Every folding panel and boom of a satellite turns on a shaft like this, once, in vacuum. It joins the moving arm to a rotary damper. Distances run along the axis from the outer end of the first bearing.
- Two plain bearings, 8 mm bore, at 0 to 7 mm and 49.4 to 56.4 mm. They run dry.
- The arm's hub, 8 mm bore, at 7.2 to 23.2 mm. A 4 mm cross pin fixes it at 11.2 mm. A spring's sleeve grips the shaft from 23.2 to 49.2 mm.
- The damper's slot, 6.1 mm wide in an 8.1 mm bore, at 56.8 to 68.2 mm. With the joint open, its two sides lie square to the cross pin.
- Torque between arm and damper: up to 15 N m.
- −30 to 80 °C.
- 24 a year.

The torque enters at the cross pin and leaves at the damper, so the weak section is the pin's hole. There a 4 mm hole takes half the diameter and leaves a torsion modulus of about 45 mm³: 15,000 / 45 = 330 MPa in shear. Soft stainless would yield. I take 420, which hardens well above that and also gives the dry bearings a hard, smooth partner.

The shaft is turned, has its flats milled and its hole drilled, and is then hardened and ground to 7.92 mm. The 0.08 mm of play lets it turn freely at both ends of the temperature range.

It is 67 mm long, which fills the first bearing and reaches over 10 mm into the damper. Two flats, 6 mm apart and 10.5 mm long, drive the slot and let the damper slide on from the end. Half-millimetre chamfers lead the shaft through the bearings.

CAD program (build123d, mm):

```python
"""Hinge shaft. z runs along the axis toward the damper; z = 0 is the middle of the arm's hub, at 15.2 mm in the brief."""

from build123d import *

SHAFT_D = 8
SHAFT_PLAY = 0.08
CROSS_PIN_D = 4
CROSS_PIN_Z = -4
SHAFT_START, SHAFT_L, TANG_L, TANG_W = -15, 67, 10.5, 6
UP = (Align.CENTER, Align.CENTER, Align.MIN)
DOWN = (Align.CENTER, Align.CENTER, Align.MAX)


def seat(at, z, x=None):
    return Location(Plane(at, x_dir=x, z_dir=z))


def spread(place, points):
    return [place * Pos(*p) for p in points]


def pair(place, pitch):
    return spread(place, [(-pitch / 2, 0), (pitch / 2, 0)])


def drilled(seats, d, reach=14):
    with Locations(*seats):
        Hole(d / 2, reach)


CROSS_PIN = seat((0, 0, CROSS_PIN_Z), (1, 0, 0))

with BuildPart() as part:
    with Locations((0, 0, SHAFT_START)):
        Cylinder((SHAFT_D - SHAFT_PLAY) / 2, SHAFT_L, align=UP)
    chamfer(part.edges().filter_by(GeomType.CIRCLE), 0.5)
    with Locations(*pair(Pos(0, 0, SHAFT_START + SHAFT_L), TANG_W + SHAFT_D)):  # two flats drive the damper
        Box(SHAFT_D, SHAFT_D, TANG_L, align=DOWN, mode=Mode.SUBTRACT)
    drilled([CROSS_PIN], CROSS_PIN_D)

result = part.part
```
